The HEPA panel of a ceiling fan filter unit seals upward against a flat frame inside the housing. This part forms that frame along an end wall.

- Give the filter's foam gasket a flat face, looking down, 128.8 mm below the housing's top. The foam is 8 mm wide, lies 5.2 to 13.2 mm from the wall's inner face and is squeezed from 10 to 6.2 mm.
- Carry its push of 66 N: an estimated 400 N round 3,424 mm of gasket, 563 mm of it here.
- Join the end wall, 0.76 mm zinc-coated steel, flat for 570 mm between its corner bends.
- Meet the long sides' seats, which end 20.5 mm from the wall's inner face. Sealant closes the joint, and the seams between seats and walls.
- Leave the filter's opening free; it starts 21.7 mm from that face.
- Shed nothing into the air, at 5 to 40 °C.
- 6,000 a year, two per unit.

A plain angle does this: one leg on the wall, one under the gasket's load. It is a laser-cut strip of 0.76 mm zinc-coated steel with a single bend, so it needs no die and no paint.

The seat leg is 20 mm wide. That ends 0.5 mm short of the long seats and 1.7 mm short of the filter's opening. The bend takes up the first 1.8 mm, so the foam lies wholly on flat sheet, with 6.8 mm left beyond it.

The gasket's middle is 9.2 mm from the wall. At the bend this gives 66 × 9.2 / (570 × 0.76² / 6) = 11 MPa, so thicker sheet would only add mass.

The other leg stands 16 mm upward, away from the filter, and is spot-welded to the wall. Air would pass between the spots and round the seat's ends, so a bead of sealant under the bend closes the seam from side wall to side wall, and one along each side wall closes the 1 mm gap at the seat's end. The length of 570 mm fills the wall's flat part without riding up on its corner bends.

The model, in FreeCAD:

```python
"""Short seat. x points down and z inward from the end wall: the gasket's face is x = 0, the wall's inner face z = 0. y runs along the wall from its middle."""

import math

import FreeCAD as App
import Part
from FreeCAD import Vector

WIDTH = 575
T, BEND_R = 0.76, 1  # zinc-coated sheet, inner bend radius
SEAT_LEG = 16
SEAT_W = 20
SHORT_SEAT = WIDTH - 2 * (2 * T + BEND_R)

length = SHORT_SEAT
y = -length / 2
bend = T + BEND_R  # outer bend radius


def bend_middle(r):
    """Middle of the bend's arc of radius r."""
    d = r * math.sqrt(0.5)
    return Vector(-bend + d, y, bend - d)


# Section of the sheet, with its outer faces on x = 0 and z = 0
p1 = Vector(-SEAT_LEG, y, 0)
p2 = Vector(-bend, y, 0)
p3 = Vector(0, y, bend)
p4 = Vector(0, y, SEAT_W)
p5 = Vector(-T, y, SEAT_W)
p6 = Vector(-T, y, bend)
p7 = Vector(-bend, y, T)
p8 = Vector(-SEAT_LEG, y, T)

section = Part.Wire([
    Part.LineSegment(p1, p2).toShape(),
    Part.Arc(p2, bend_middle(bend), p3).toShape(),
    Part.LineSegment(p3, p4).toShape(),
    Part.LineSegment(p4, p5).toShape(),
    Part.LineSegment(p5, p6).toShape(),
    Part.Arc(p6, bend_middle(BEND_R), p7).toShape(),
    Part.LineSegment(p7, p8).toShape(),
    Part.LineSegment(p8, p1).toShape(),
])

seat = Part.Face(section).extrude(Vector(0, length, 0))

result = seat
Part.show(result)
```
